- The scrubbing surface of a pool robot's roller brush. It wears, so the owner changes it by hand, without tools.
- Roller: 60 mm across; 64 mm rims leave 257 mm between them. Two opposite rows of slits, each 11.3 x 5.2 mm through a wall of 2 to 3 mm, at 14.25, 42.75, 71.25 and 99.75 mm either side of the middle. Gutters run round the roller at the same places.
- The roller's axis is 45 mm above the floor. The surface has to press lightly on floor, wall and tile.
- Free radius: 49 mm.
- Turns at 93 rpm, both ways.
- The roller floods, so water and air must pass through.
- Chlorine and sun; 20,000 a year and spares.

To come off without tools it can't be a closed tube, so it is a sleeve slit along its length. Barbed tabs along both edges press in pairs through one row of the roller's slits, eight pairs in all. The sleeve is moulded 0.3 mm small in radius, so it sits tight.

Blades do the scrubbing. They reach a radius of 46.5 mm as moulded and 46.8 mm once stretched over the roller, 1.8 mm below the floor line, so they bend as they pass. Each is 2 mm thick at the root and 1.2 mm at the tip, and up to 20 mm long. There are 19 staggered rows, so that blades cover the gaps of the row before. The seam takes the place of a twentieth, which leaves room for a thumb on the tabs.

Forty 2.5 mm vents open over the roller's gutters. The material is a soft TPE, moulded already curled; four slides part along rows of blades, and the piece peels off its core through the open seam.

The part in CadQuery (millimetres):

```python
"""Brush mat. Wrapped round the roller, and stretched a little; barbed tabs along both edges go through the roller's slits. It comes off without tools.

Drawn as moulded: z runs along the roller's axis from its middle, and the seam lies on +x."""

from math import radians, tan
import cadquery as cq

SIDES = (-1, 1)
DRAFT = 0.6  # degrees, by which the roller's bore narrows toward its ends; the mat's ribs and vents are drawn without it
BRUSH_R, MAT_R, BLADE_ROWS, BLADE_PITCH, BLADE_W, BLADE_T = 46.5, 32, 20, 28.5, 20, 1.6
MAT_L = 4.5 * BLADE_PITCH  # from the middle to either end
MAT_VENT, VENT_STATIONS = 2.5, [BLADE_PITCH * (k + 0.5) for k in range(4)]
CORE_R = 30
CORE_WALL = 2
COUPLER_STOP = 1
MAT_STRETCH, MAT_SEAM, MAT_TAB_L, MAT_TAB_T, MAT_BARB = 0.3, 1.2, 11, 2, 1.2


def slope(height, angle=DRAFT):
    return height * tan(radians(angle))


def rib(points, low, height):
    """A polygon that stands on the level z = low."""
    return cq.Workplane("XY", origin=(0, 0, low)).polyline(points).close().extrude(height)


def core_bore(z):
    """The radius inside the roller, so far from its middle."""
    return CORE_R - CORE_WALL - slope(z - COUPLER_STOP)


def mat_blades():
    """Angle from the seam and both ends of each blade, in staggered rows."""
    # the seam takes the place of one row, so that a thumb can press its tabs home
    middles = lambda row: [BLADE_PITCH * (k - 4 - row % 2 / 2) for k in range(9 + row % 2)]
    return [(360 * row / BLADE_ROWS, max(z - BLADE_W / 2, -MAT_L), min(z + BLADE_W / 2, MAT_L)) for row in range(1, BLADE_ROWS) for z in middles(row)]


def mat_vents():
    """Angle and place of each vent: four in every second gap between the rows."""
    return [(720 * (gap + 0.75) / BLADE_ROWS, z * (-1) ** (gap + k)) for gap in range(BLADE_ROWS // 2) for k, z in enumerate(VENT_STATIONS)]


blade = [(MAT_R - 1, -BLADE_T / 2 - 0.2), (BRUSH_R, -BLADE_T / 2 + 0.2), (BRUSH_R, BLADE_T / 2 - 0.2), (MAT_R - 1, BLADE_T / 2 + 0.2)]
edge, back = MAT_SEAM / 2, MAT_SEAM / 2 + MAT_TAB_T

mat = (
    cq.Workplane("XY", origin=(0, 0, -MAT_L))
    .circle(MAT_R)
    .circle(CORE_R - MAT_STRETCH)
    .extrude(2 * MAT_L)
    .cut(cq.Workplane("XY").box(MAT_R, MAT_SEAM, 2 * MAT_L).translate((MAT_R, 0, 0)))
)

blades = cq.Workplane("XY")
for angle, low, high in mat_blades():
    blades.add(rib(blade, low, high - low).rotate((0, 0, 0), (0, 0, 1), angle))
mat = mat.union(blades)

tabs = cq.Workplane("XY")
for z in VENT_STATIONS:
    r = core_bore(z + MAT_TAB_L / 2) - 0.2
    tab = [(MAT_R - 1, edge), (MAT_R - 1, back), (r + 0.4, back), (r - 0.8, back + MAT_BARB), (r - 4, edge + 1), (r - 4, edge)]
    for s in SIDES:
        for k in SIDES:
            tabs.add(rib([(x, s * y) for x, y in tab], k * z - MAT_TAB_L / 2, MAT_TAB_L))
mat = mat.union(tabs)

vents = cq.Workplane("XY")
for angle, z in mat_vents():
    vent = cq.Workplane("YZ", origin=(CORE_R - 1, 0, z)).circle(MAT_VENT / 2).extrude(4)
    vents.add(vent.rotate((0, 0, 0), (0, 0, 1), angle))
mat = mat.cut(vents)

result = mat
```
